Each short side of an oil-filled transformer tank needs a rim on which the removable cover is bolted and sealed. The tank is 656 mm wide over its long walls.

Measure outward from the end wall's outer face and downward from the sealing plane. The 1 mm wall stops 59 mm down, and its cooling fins begin 84 mm down. On the sealing plane lie a stop bar from 0 to 6 mm out, the gasket from 10 to 22, and a second stop bar from 51 to 59. The cover's skirt hangs 69 mm out.

Eight M12 bolts stand 32 mm out, evenly spaced from -360 to +360 mm about the middle. The end two lie in the tank's corners, where the long sides' rims meet yours. Oil pressure pulls each bolt up with 0.6 kN (32 kPa on 0.69 m2, over 36 bolts). It stands outdoors. Yearly need: 600.

The rim has to carry a flat joint and also close the 59 mm between the wall's top edge and the sealing plane. An angle does both, so I saw it from 80 x 65 x 8 mm S235 and weld it on.

The 80 mm leg hangs down. It laps the wall by 21 mm for an oil-tight seam, and ends 4 mm above the fins. The 65 mm leg lies outward under both stop bars, with 6 mm left beyond the outer one and 4 mm to the cover's skirt.

Both ends are mitred at 45°, from 656 mm at the wall to 786 mm outside, so four rims close to a frame. The mitre runs through the corner bolts, so each end hole is shared with the neighbouring rim. The holes are 14 mm, and their centres lie 24 mm from the hanging leg, which leaves room for nut and spanner.

Oil pressure alone adds 600 x 24 / (103 x 8² / 6) = 13 MPa of bending at the flat leg's root.

CAD program (CadQuery, mm):

```python
"""Short rim, drawn upside down: the sealing plane is z = 0, and z counts downward from it."""

import cadquery as cq

TANK_X = 328
RIM_W, RIM_H, RIM_T = 65, 80, 8
BOLT_OUT = 32
BOLT_HOLE = 14
BOLTS_SHORT = 8
BOLT_X = TANK_X + BOLT_OUT
BOLT_XS = [BOLT_X * (2 * i / (BOLTS_SHORT - 1) - 1) for i in range(BOLTS_SHORT)]

half = TANK_X
holes = BOLT_XS

tip = half + RIM_W
angle = (
    cq.Workplane("YZ")
    .polyline([(0, 0), (RIM_W, 0), (RIM_W, RIM_T), (RIM_T, RIM_T), (RIM_T, RIM_H), (0, RIM_H)])
    .close()
    .extrude(tip, both=True)
)
mitre = (
    cq.Workplane("XY")
    .polyline([(-half, 0), (half, 0), (tip, RIM_W), (-tip, RIM_W)])
    .close()
    .extrude(RIM_H)
)
bolts = (
    cq.Workplane("XY")
    .pushPoints([(x, BOLT_OUT) for x in holes])
    .circle(BOLT_HOLE / 2)
    .extrude(RIM_T)
)

result = angle.intersect(mitre).cut(bolts)
```
